A red accent for the robot's shoulders, front and back: 20,000 a year. It is pure trim and carries nothing, but pupils will pick at it, and it may be scuffed in a fall.

It is cemented into a ring-shaped groove in the flat, white ABS face of the shoulder cover. Taking the groove's centre as datum, the groove runs from 12.25 to 16.15 mm radius and is 0.6 mm deep. Leave 0.05 mm under the ring for cement. It should stand visibly above the face, but by less than 2 mm.

The groove settles the plan: 12.4 mm inside radius and 16 outside, which leaves an even seam of 0.15 mm that hides small errors in both mouldings.

What remains to choose is the height. At 1.5 mm the ring stands 0.95 mm above the face. That is enough to catch the light, and leaves little for a fingernail to lever on. Both upper edges are rounded by 0.8 mm, so it feels smooth and has no sharp corner to catch.

I use ABS, because the same cement bonds it to the ABS cover. It is injection moulded in red, so wear doesn't change the colour. The sides lean in by 0.05 mm to leave the mould. The gate sits under the rim, where the groove hides it. Its stub must be trimmed flush: anything higher than the 0.05 mm left for cement would tilt the ring and weaken the bond.

The part in CadQuery (millimetres):

```python
"""Shoulder ring."""

import cadquery as cq

RING_OUT, RING_IN = 16, 12.4

ring = (
    cq.Workplane("XZ")
    .polyline([(RING_IN, 0), (RING_OUT, 0), (RING_OUT - 0.05, 1.5), (RING_IN + 0.05, 1.5)])
    .close()
    .revolve(360, (0, 0, 0), (0, 1, 0))
    .faces(">Z")
    .edges()
    .fillet(0.8)
)

result = ring
```
